- Holds two cameras at a quadcopter's nose and tilts with them. Datum: the tilt axis at mid-width; x right, y along the view, z up.
- Bracket behind: 21 mm wide, on an M3 bolt that squeezes the joint with 150 N. It must hold 0.3 N m. The bracket's stops need a flat back at y 7.
- Action camera: 62.3 x 24.6 x 44.9 mm, 117 g, pulling with 10 N. Its 31.5 x 30 mm lens cover stands 8 mm proud at the upper left. Display at the front right, buttons on top and at the right end.
- It is changed from the left without tools; a motor stands at x -89.
- Pilot's camera: 19 mm square, 8 mm deep, M8 lens with a lock ring.
- Propellers pass at x ±39. The floor is at z -19 when level.
- Crashes, dust, dew.
- 300 a year.

One soft part can grip, cushion and act as the tilt's brake, so it is printed in TPU, by laser sintering. To mould it, the windows, latch and camera room would need three slides, a costly mould for 300 a year, and the camera room would need draft, which it lacks as drawn.

The sleeve has 1.5 mm walls and spans x -34 to 30.5, and its latch reaches x -37.5: inside the propellers, by 1.5 mm at the latch. Its floor at z -18 leaves 1 mm when level.

The camera has 0.2 mm of play all round, taken up by eight ribs that it presses back by 0.5 mm. A latch with a 3 mm barb holds it at the open left end. I estimate 20 N of hold from the ribs together and 20 N from the latch, to be tested. The mouth is flared, because the motor forces the camera out at a slant. A finger pushes it out through the right-hand button's window.

On top, a 19.3 mm square holder takes the pilot's camera; the lock ring clamps its 1 mm front wall.

Two 5 mm lugs grip the bracket. They widen into gussets on the back, from z 26 to -15, to spread the cameras' load.

The model, in CadQuery:

```python
"""Cradle. A soft sleeve that stretches over the action camera, with the FPV camera's holder on top. Origin: the pivot.

The camera is changed on the craft, without tools: turn the front left propeller aside, bend the latch back, push the camera 50 to
the left through the mode window, and draw it out in a curve, its free end swinging 30 degrees forward past the motor.
The flared mouth leaves room for this up to 15 degrees of tilt; at 25 its soft front lip gives 0.5."""

from math import acos, atan2, cos, hypot, sin
import cadquery as cq

PRINT_PLAY = 0.3
KNUCKLE_HALF = 10.5
LUG_R, LUG_T, LUG_ROOTS = 6, 5, (26, -15)  # the lugs run out as gussets to these heights on the cradle's back
PIVOT_D = 3
GOPRO_W, GOPRO_D, GOPRO_H = 62.3, 24.6, 44.9  # GoPro HERO5 to HERO7 body
GOPRO_R, GOPRO_EDGE = 4, 1
CRADLE_LEFT, CRADLE_RIGHT = -34, 30.5
CRADLE_BACK, CRADLE_FLOOR = 7, -18
CRADLE_WALL, CRADLE_PLAY, CRADLE_EDGE, CRADLE_BEVEL = 1.5, 0.2, 2, 2.5
MOUTH_FLARE, MOUTH_L = 0.4, 9  # lets the camera enter at a slant
RIB_W, RIB_RAMP, RIB_Y, RIB_Z, RIB_GRIP = 2, 3, 9, 18, 0.5  # the camera presses each rib back by RIB_GRIP
MODE_W, MODE_H = 13, 26  # window for the mode button, and for a finger to push the camera out
CRADLE_D = GOPRO_D + 2 * (CRADLE_WALL + CRADLE_PLAY)
CRADLE_H = GOPRO_H + 2 * (CRADLE_WALL + CRADLE_PLAY)
CRADLE_FRONT, CRADLE_TOP = CRADLE_BACK + CRADLE_D, CRADLE_FLOOR + CRADLE_H
GOPRO_AT = (CRADLE_RIGHT - CRADLE_WALL - CRADLE_PLAY - GOPRO_W / 2, CRADLE_BACK + CRADLE_D / 2, CRADLE_FLOOR + CRADLE_H / 2)
COVER_W = 31.5
COVER_H = 30
COVER_R = 5.5
COVER_AT = ((COVER_W - GOPRO_W) / 2, (GOPRO_H - COVER_H) / 2)  # x, z on the camera
DISPLAY_W = 19
DISPLAY_H = 22
DISPLAY_AT = (16, 4)
SHUTTER_W, SHUTTER_AT = 15, (16.5, -1.5)  # x, y on the camera
LATCH_W, LATCH_L, LATCH_SLIT, LATCH_BARB, LATCH_NOSE, LATCH_LAND = 28, 5, 1.2, 3, 4, 0.6
HOLDER_X, HOLDER_REAR, HOLDER_FRONT, HOLDER_WALL, HOLDER_GUSSET = -5, 16.6, 28.4, 1, 3
FPV_W = 19
FPV_THREAD = 8
HOLDER_IN = FPV_W + PRINT_PLAY
FPV_AT = (HOLDER_X, HOLDER_FRONT - HOLDER_WALL, CRADLE_TOP + HOLDER_IN / 2)

gx, gy, gz = GOPRO_AT
corner = GOPRO_R + CRADLE_PLAY + CRADLE_WALL
inside, rib = CRADLE_BACK + CRADLE_WALL, CRADLE_PLAY + RIB_GRIP


def rounded_rect(width, height, radius):
    return cq.Sketch().rect(width, height).vertices().fillet(radius)


def mouth_section(flare):
    """The sleeve's inside across x, widened all round by flare."""
    return (
        cq.Sketch()
        .rect(GOPRO_D + 2 * (CRADLE_PLAY + flare), GOPRO_H + 2 * (CRADLE_PLAY + flare))
        .vertices()
        .chamfer(GOPRO_EDGE + 2 * flare)
    )


def cradle_room():
    """The room for the action camera, flared at its mouth."""
    room = (
        cq.Workplane("XZ", origin=(gx - 5, inside, gz))
        .placeSketch(rounded_rect(GOPRO_W + 2 * CRADLE_PLAY + 10, GOPRO_H + 2 * CRADLE_PLAY, GOPRO_R + CRADLE_PLAY))
        .extrude(-GOPRO_D - 2 * CRADLE_PLAY)
        .faces("|Y")
        .edges()
        .chamfer(GOPRO_EDGE)
    )
    mouth = (
        cq.Workplane("YZ", origin=(CRADLE_LEFT, gy, gz))
        .placeSketch(mouth_section(MOUTH_FLARE), mouth_section(0).moved(cq.Location(cq.Vector(0, 0, MOUTH_L))))
        .loft()
    )
    return room.union(mouth)


def shutter_window():
    return (
        cq.Workplane("XY", origin=(gx + SHUTTER_AT[0], gy + SHUTTER_AT[1], CRADLE_TOP))
        .placeSketch(rounded_rect(SHUTTER_W, SHUTTER_W, 2))
        .extrude(-CRADLE_WALL - rib)
    )


def mode_window():
    return cq.Workplane("YZ", origin=(CRADLE_RIGHT, gy, gz)).slot2D(MODE_H, MODE_W, 90).extrude(-CRADLE_WALL)


cradle = (
    cq.Workplane("XY", origin=(CRADLE_LEFT, CRADLE_BACK, CRADLE_FLOOR))
    .box(CRADLE_RIGHT - CRADLE_LEFT, CRADLE_D, CRADLE_H, centered=False)
    .edges("|Y and >X")
    .fillet(corner)
    .faces("<Y")
    .edges("not <X")
    .chamfer(CRADLE_BEVEL)
    .faces(">Y")
    .edges("not <X")
    .fillet(CRADLE_EDGE)
    .cut(cradle_room())
)

# two grip ribs on each wall, from a ramp behind the mouth to the closed end: they hold the camera with about 20 N
start, closed_end = CRADLE_LEFT + MOUTH_L + 1, CRADLE_RIGHT - CRADLE_WALL
for side in (1, -1):
    for plane, wall, end, offsets in (
        ("XY", gy + side * (GOPRO_D / 2 + CRADLE_PLAY), closed_end, (gz + RIB_Z, gz - RIB_Z)),
        ("XZ", gz + side * (GOPRO_H / 2 + CRADLE_PLAY), closed_end - GOPRO_R / 4, (-gy - RIB_Y, -gy + RIB_Y)),
    ):
        for across in offsets:
            cradle = cradle.union(
                cq.Workplane(plane)
                .workplane(offset=across)
                .polyline([(start, wall), (start + RIB_RAMP, wall - side * rib), (end, wall - side * rib), (end, wall)])
                .close()
                .extrude(RIB_W / 2, both=True)
            )

# slot for the lens cover, windows for the status display and the two buttons
front_depth = CRADLE_WALL + GOPRO_EDGE + CRADLE_PLAY
cover_slot = (
    cq.Workplane("XZ", origin=(gx + COVER_AT[0] - 5, CRADLE_FRONT, gz + COVER_AT[1]))
    .placeSketch(rounded_rect(COVER_W + 2 * CRADLE_PLAY + 10, COVER_H + 2 * CRADLE_PLAY, COVER_R))
    .extrude(front_depth)
)
display_window = (
    cq.Workplane("XZ", origin=(gx + DISPLAY_AT[0], CRADLE_FRONT, gz + DISPLAY_AT[1]))
    .placeSketch(rounded_rect(DISPLAY_W, DISPLAY_H, 0.5))
    .extrude(front_depth)
)
cradle = cradle.cut(cover_slot).cut(display_window).cut(shutter_window()).cut(mode_window())

# latch: a tongue of the back wall, whose barb lies against 1.8 of the camera's flat side and holds about 20 N more
catch = gx - GOPRO_W / 2
latch = (
    cq.Workplane("XY", origin=(0, 0, gz))
    .polyline([
        (catch - LATCH_NOSE, CRADLE_BACK),
        (CRADLE_LEFT + MOUTH_L, CRADLE_BACK),
        (CRADLE_LEFT + MOUTH_L, inside),
        (catch, inside),
        (catch, inside + LATCH_BARB),
        (catch - LATCH_LAND, inside + LATCH_BARB),
        (catch - LATCH_NOSE, inside),
    ])
    .close()
    .extrude(LATCH_W / 2, both=True)
)
latch_slits = (
    cq.Workplane("XZ", origin=(0, CRADLE_BACK, 0))
    .pushPoints([(CRADLE_LEFT, gz + side * (LATCH_W + LATCH_SLIT) / 2) for side in (1, -1)])
    .slot2D(2 * LATCH_L, LATCH_SLIT)
    .extrude(-CRADLE_WALL)
)
cradle = cradle.union(latch).cut(latch_slits)

# FPV camera holder
holder_w, holder_top = HOLDER_IN + 2 * HOLDER_WALL, CRADLE_TOP + HOLDER_IN + HOLDER_WALL
holder = (
    cq.Workplane("YZ", origin=(HOLDER_X, 0, 0))
    .polyline([
        (HOLDER_REAR - HOLDER_GUSSET, CRADLE_TOP),
        (HOLDER_FRONT, CRADLE_TOP),
        (HOLDER_FRONT, holder_top),
        (HOLDER_REAR, holder_top),
        (HOLDER_REAR, CRADLE_TOP + 2 * HOLDER_GUSSET),
    ])
    .close()
    .extrude(holder_w / 2, both=True)
    .edges("|Y and >Z")
    .fillet(HOLDER_WALL)
)
fpv_room = cq.Workplane("XZ", origin=FPV_AT).rect(HOLDER_IN, HOLDER_IN).extrude(FPV_AT[1] - CRADLE_BACK)
fpv_hole = cq.Workplane("XZ", origin=FPV_AT).circle(FPV_THREAD / 2 + PRINT_PLAY).extrude(-HOLDER_WALL)
cradle = cradle.union(holder).cut(fpv_room).cut(fpv_hole)

# two lugs straddle the nose bracket; their gussets carry the cameras' weight to the top wall and the floor
upper, lower = (atan2(z, CRADLE_BACK) + side * acos(LUG_R / hypot(CRADLE_BACK, z)) for side, z in zip((1, -1), LUG_ROOTS))
for x in (KNUCKLE_HALF, -KNUCKLE_HALF - LUG_T):
    cradle = cradle.union(
        cq.Workplane("YZ", origin=(x, 0, 0))
        .moveTo(CRADLE_BACK, LUG_ROOTS[1])
        .lineTo(CRADLE_BACK, LUG_ROOTS[0])
        .lineTo(LUG_R * cos(upper), LUG_R * sin(upper))
        .threePointArc((-LUG_R, 0), (LUG_R * cos(lower), LUG_R * sin(lower)))
        .close()
        .moveTo(0, 0)
        .circle(PIVOT_D / 2)
        .extrude(LUG_T)
    )

result = cradle
```
